This part is a complete disposable 2 mL sample tube with a round bottom, including the snap cap that stays attached to it. It is used in laboratory racks and centrifuges. Heights count from the edge of the hole that it hangs in.

- Hole: 11.0 mm across, next hole in the row 13.5 mm away. Pockets suit tubes 39 to 40.6 mm long from rim to tip.
- Rotor lid: 4 mm above the edge.
- Spinning: 500 N along the axis, carried on the hole's edge; 5.6 MPa inside at 30 mm below it.
- Contents: 2 mL below the shut cap, visible, with a reading every 0.5 mL.
- Cap: a thumb shuts it with up to 50 N and opens it with up to 35 N, some ten times. A needle must pierce its centre.
- Heat and cold: 121 °C open, −80 °C shut.
- Quantity: 20 million a year, with no assembly.

With no assembly allowed, the cap has to be moulded with the tube, and the hinge has to be the same plastic. Medical polypropylene folds without cracking and survives 121 °C, so the part is one injection moulding.

The 10.8 mm body clears the hole by 0.1 mm a side. A 13.0 mm flange carries it: 500 N on 19.5 mm² of seat is 26 MPa, against a yield of about 33. The body's wall is thickest just above the dome, 0.9 mm, where 5.6 MPa gives a mean of 5.6 × 4.2 / 0.9 = 26 MPa round the wall. The most is at the bore, 5.6 × (5.1² + 4.2²) / (5.1² − 4.2²) = 29 MPa, still under 33.

The cap's 9.45 mm bead snaps past a 9.15 mm ring into a 9.3 mm land. Both undercuts are under 4%, so they strip from the mould. The 0.3 mm web is 3.3 mm long, enough to fold into a U beside the flange. A 1.2 mm plate stiffens the lift tab, and its centre thins to 0.35 mm for the needle. Flange and cap together rise 3.4 mm, under the lid. Raised bands mark each 0.5 mL.

The part in build123d (millimetres):

```python
"""Tube, z up from its tip; the edge of the hole that it hangs in is at SEAT_Z, 38.7."""

from math import asin, degrees, pi, radians, tan
from build123d import *

HEIGHT = 40.5
BODY_D, WALL = 10.8, 0.9  # wall at the dome, where the pressure of spinning is highest
DOME_D, DOME_H = 10.25, 8.5
SEAM = 0.03  # step where the dome begins
GATE_D, GATE_H = 0.7, 0.1  # pip at the tip; it breaks at its narrow end, clear of the wall
SIDE_DRAFT = 2  # of all low walls
FLANGE_D, FLANGE_FOOT_D, FLANGE_H, FLANGE_R = 13.0, 12.6, 1.8, 0.25
LIP_H = 0.6
SEAT_R = 0.1  # at both edges of the seat; the inner one just clears the edge of an 11.0 hole
NOTCH_W, NOTCH_H = 1.6, 1.0
NOTCH_ANGLES = (-108, -82, 40, 90, 115, 155)
LAND_D, LAND_H = 9.3, 5.5
DRAFT = 0.6  # of land and plug
LEAD_W, LEAD_H = 0.6, 0.7  # lead-in at the mouth
RING_D, RING_R, RING_ABOVE_SEAL = 9.15, 0.4, 0.4
RING_LEAD_ANGLE, RING_BACK_ANGLE, RING_BACK = 3, 25, 0.25
MARKS = {500: 70, 1000: 120, 1500: 70, 2000: 120}
MARK_W, MARK_H, MARK_RAMP = 1.0, 0.05, 0.3
PATCH_W, PATCH_L, PATCH_Z, PATCH_R, PATCH_H = 8.0, 23.5, 24.0, 1.5, 0.02
STRAP_W = 4.2
ARM_X = 9.6
ARM_ROOT_T, ARM_END_T, ARM_BEVEL = 1.1, 0.7, 0.3
WEB_T, WEB_R = 0.3, 0.15
NUB_W, NUB_H, NUB_R = 0.9, 1.0, 0.3
CAP_W, CAP_H, CAP_EDGE_R = 12.8, 1.6, 0.25
HEEL_L, HEEL_W = 9.1, 6.0
NOSE_X, NOSE_W, SHOULDER_ARC = 8.2, 5.2, 36
RIM_W = 0.8
PLATE_T = 1.2  # thicker than the wall, so that the tab lifts the plug without creasing
WEB_Z = 0.7  # the web's inner face
BOSS_X, BOSS_D = 6.5, 2.0  # under the tab; it lands on the flange with the rim
EJECTOR_X, EJECTOR_D, EJECTOR_DEPTH = -7.5, 1.5, 0.05  # ejector's mark in the heel
PLUG_D, PLUG_H, PLUG_BORE = 9.1, 5.4, 7.9
PLUG_ROOT_R = 0.4
SQUEEZE = 0.15  # of the bead in the land, on the diameter
BEAD_R, BEAD_LEAD, BEAD_BACK, BEAD_BACK_ANGLE = 0.6, 0.5, 0.9, 12
DISH_D, MEMBRANE_D = 5.8, 4.0
MEMBRANE_T = 0.35  # thin enough for a needle
SEAT_Z = HEIGHT - FLANGE_H
STRAP_Z = HEIGHT - LIP_H
LAND_Z = HEIGHT - LAND_H
LOOP_R = (LIP_H + CAP_H - WEB_Z + WEB_T) / 2  # of the U that the web forms when shut
HINGE_X = ARM_X + pi * LOOP_R / 2  # the nubs, half way round that U
CAP_X, CAP_Z = 2 * HINGE_X, STRAP_Z - WEB_Z
SHUT_H = HEIGHT + CAP_H
CREST_H = PLUG_H - BEAD_LEAD
SEAL_Z = SHUT_H - CREST_H
ELLIPSE = [1, 0.5**0.5, 1]  # weights of a quarter ellipse
SLACK = 0.01  # in picking edges
ON_FACE = (Align.CENTER, Align.CENTER, Align.MIN)


def outside(z, proud=0):
    """Point (r, z) on the drafted body."""
    return (DOME_D + (BODY_D - DOME_D) * (z - DOME_H) / (SEAT_Z - DOME_H)) / 2 + proud, z


def land(z):
    """Point (r, z) on the seal land."""
    return LAND_D / 2 + (z - SEAL_Z) * tan(radians(DRAFT)), z


def level(microlitres):
    """Height of that filling: the dome is half an ellipsoid, the bore above it a cone."""
    r = DOME_D / 2 - WALL
    slope = (land(LAND_Z)[0] - r) / (LAND_Z - DOME_H)
    above_dome = microlitres - 2 / 3 * pi * r**2 * (DOME_H - WALL)
    return DOME_H + ((r**3 + 3 * slope * above_dome / pi) ** (1 / 3) - r) / slope


def body():
    ring_z = SEAL_Z + RING_ABOVE_SEAL
    top_r = FLANGE_D / 2 - LIP_H * tan(radians(SIDE_DRAFT))
    with BuildPart() as part:
        with BuildSketch(Plane.XZ) as section:
            with BuildLine():
                outer = Bezier((0, GATE_H), (DOME_D / 2 - SEAM, GATE_H), outside(DOME_H, -SEAM), weights=ELLIPSE)
                inner = Bezier((0, WALL), (DOME_D / 2 - WALL, WALL), outside(DOME_H, -WALL), weights=ELLIPSE)
                ring = CenterArc((RING_D / 2 + RING_R, ring_z), RING_R, 180 - RING_LEAD_ANGLE,
                                 RING_LEAD_ANGLE + RING_BACK_ANGLE)
                Polyline(outer @ 1, outside(DOME_H), outside(STRAP_Z), (FLANGE_D / 2, STRAP_Z), (top_r, HEIGHT),
                         (LAND_D / 2 + LEAD_W, HEIGHT), land(HEIGHT - LEAD_H), ring @ 0)
                Polyline(ring @ 1, land(ring_z - RING_BACK), land(LAND_Z), inner @ 1)
                Line(inner @ 0, outer @ 0)
            make_face()
            fillet(section.vertices().sort_by_distance((top_r, HEIGHT))[0], FLANGE_R)
        revolve()
        Cone(GATE_D / 2, (GATE_D + WALL) / 2, WALL / 2, align=ON_FACE)

        # Graduations on the front: low bands, ramped on top so that they strip from the cavity
        for microlitres, arc in MARKS.items():
            low, high = level(microlitres) - MARK_W / 2, level(microlitres) + MARK_W / 2
            with BuildSketch(Plane.XZ.rotated((0, 0, -90 - arc / 2))):
                Polygon(outside(low - MARK_H, -MARK_H), outside(low + MARK_H, MARK_H),
                        outside(high - MARK_RAMP / 2, MARK_H), outside(high + MARK_RAMP / 2, -MARK_H), align=None)
            revolve(revolution_arc=arc)
    return part.part


def collar():
    """Notched lower part of the flange, which bears on the rack or rotor."""
    with BuildPart() as part:
        with BuildSketch(Plane.XZ) as section:
            Polygon(outside(SEAT_Z, -WALL / 2), (FLANGE_FOOT_D / 2, SEAT_Z), (FLANGE_D / 2, STRAP_Z),
                    outside(STRAP_Z, -WALL / 2), align=None)
            fillet(section.vertices().sort_by_distance((FLANGE_FOOT_D / 2, SEAT_Z))[0], SEAT_R)
        revolve()
        for angle in NOTCH_ANGLES:
            with BuildSketch(Plane.YZ.rotated((0, 0, angle))), Locations((0, SEAT_Z + NOTCH_H / 2)):
                Trapezoid(NOTCH_W, NOTCH_H, 90 - SIDE_DRAFT)
            extrude(amount=FLANGE_D, mode=Mode.SUBTRACT)
    return part.part


def patch():
    with BuildPart() as part:
        with BuildSketch(Plane.XZ):
            Polygon(outside(DOME_H, -WALL / 2), outside(DOME_H, PATCH_H), outside(SEAT_Z, PATCH_H),
                    outside(SEAT_Z, -WALL / 2), align=None)
        revolve()
        with BuildSketch(Plane.XZ), Locations((0, PATCH_Z)):
            RectangleRounded(PATCH_W, PATCH_L, PATCH_R)
        extrude(amount=-BODY_D, mode=Mode.INTERSECT)
    return part.part


def strap():
    root_x, end_x = BODY_D / 2 - WALL / 2, CAP_X - HEEL_L + RIM_W
    with BuildPart() as part:
        with BuildSketch(Plane.XZ), Locations((0, STRAP_Z)):
            Polygon((root_x, 0), (root_x, -ARM_ROOT_T), (ARM_X - ARM_BEVEL, -ARM_END_T), (ARM_X, -WEB_T),
                    (end_x, -WEB_T), (end_x, 0), align=None)
        extrude(amount=STRAP_W / 2, both=True)
        draft(part.faces().filter_by(Plane.XZ), Plane.XY.offset(STRAP_Z), -SIDE_DRAFT)

        # Two nubs that lie inside the folded web
        with BuildSketch(Plane.XY.offset(STRAP_Z)), Locations((HINGE_X, 0)), GridLocations(0, STRAP_W - NUB_W, 1, 2):
            Rectangle(NUB_W, NUB_W)
        extrude(amount=NUB_H, taper=SIDE_DRAFT)
        fillet(part.edges().filter_by(Axis.Y).group_by(Axis.Z)[-1], NUB_R)
    return part.part


def cap():
    with BuildPart() as part:
        with BuildSketch() as outline:
            with BuildLine():
                shoulder = CenterArc((0, 0), CAP_W / 2, 90 - SHOULDER_ARC / 2, SHOULDER_ARC)
                TangentArc(shoulder @ 1, (-HEEL_L, HEEL_W / 2), tangent=shoulder % 1)
                flank = TangentArc(shoulder @ 0, (NOSE_X, NOSE_W / 2), tangent=-(shoulder % 0))
                mirror(about=Plane.XZ)
                TangentArc(flank @ 1, (NOSE_X, -NOSE_W / 2), tangent=flank % 1)
                Line((-HEEL_L, HEEL_W / 2), (-HEEL_L, -HEEL_W / 2))
            make_face()
        extrude(amount=CAP_H, taper=SIDE_DRAFT)
        fillet(part.edges().filter_by(Plane.XY).filter_by(GeomType.CIRCLE), CAP_EDGE_R)

        # Recess inside the rim, open toward the strap
        with BuildSketch(Plane.XY.offset(PLATE_T)):
            offset(outline.sketch, -RIM_W)
            with Locations((-HEEL_L, 0)):
                Rectangle(3 * RIM_W, HEEL_W - 2 * RIM_W)
        extrude(amount=CAP_H, taper=-SIDE_DRAFT, mode=Mode.SUBTRACT)

        # Boss under the tab
        with BuildSketch(Plane.XY.offset(PLATE_T)), Locations((BOSS_X, 0)):
            Circle(BOSS_D / 2)
        extrude(amount=CAP_H - PLATE_T, taper=SIDE_DRAFT)

        # Hollow plug with its seal bead
        lean = (PLUG_H - PLATE_T) * tan(radians(DRAFT))
        with BuildSketch(Plane.XZ):
            with BuildLine():
                bead = CenterArc(((LAND_D + SQUEEZE) / 2 - BEAD_R, CREST_H), BEAD_R, -BEAD_BACK_ANGLE,
                                 BEAD_BACK_ANGLE + degrees(asin(BEAD_LEAD / BEAD_R)))
                Polyline(bead @ 1, (PLUG_BORE / 2, PLUG_H), (PLUG_BORE / 2 - lean, PLATE_T),
                         (PLUG_D / 2 + lean, PLATE_T), (PLUG_D / 2, CREST_H - BEAD_BACK), bead @ 0)
            make_face()
        revolve()

        # Piercing membrane
        with Locations((0, 0, MEMBRANE_T)):
            Cone(MEMBRANE_D / 2, DISH_D / 2, PLATE_T - MEMBRANE_T, align=ON_FACE, mode=Mode.SUBTRACT)

        # Radii at the roots of rim and boss, then of the plug and round the membrane
        roots = part.edges().filter_by(GeomType.CIRCLE).filter_by_position(Axis.Z, MEMBRANE_T - SLACK, PLATE_T + SLACK)
        inner = roots.filter_by(lambda edge: edge.is_closed and abs(edge.arc_center.X) < SLACK)
        fillet(roots - inner, CAP_EDGE_R)
        fillet(inner, PLUG_ROOT_R)

        # Ejector's mark
        with Locations((EJECTOR_X, 0, PLATE_T - EJECTOR_DEPTH)):
            Cylinder(EJECTOR_D / 2, PLATE_T, align=ON_FACE, mode=Mode.SUBTRACT)
    return part.part


features = [body(), collar(), patch(), strap(), Pos(CAP_X, 0, CAP_Z) * cap()]
with BuildPart() as tube:
    add(features)
    # Radii where the web meets arm, nubs and cap, so that it doesn't tear there
    across = tube.edges().filter_by(Axis.Y).filter_by_position(Axis.X, ARM_X - SLACK, CAP_X - HEEL_L + WEB_R)
    fillet(across.filter_by_position(Axis.Z, STRAP_Z - WEB_T - SLACK, STRAP_Z + SLACK), WEB_R)
    # Radius where the body hangs from the flange
    seat = tube.edges().filter_by(GeomType.CIRCLE).filter_by_position(Axis.Z, SEAT_Z - SLACK, SEAT_Z + SLACK)
    fillet(seat.group_by(SortBy.RADIUS)[0], SEAT_R)

result = tube.part
```
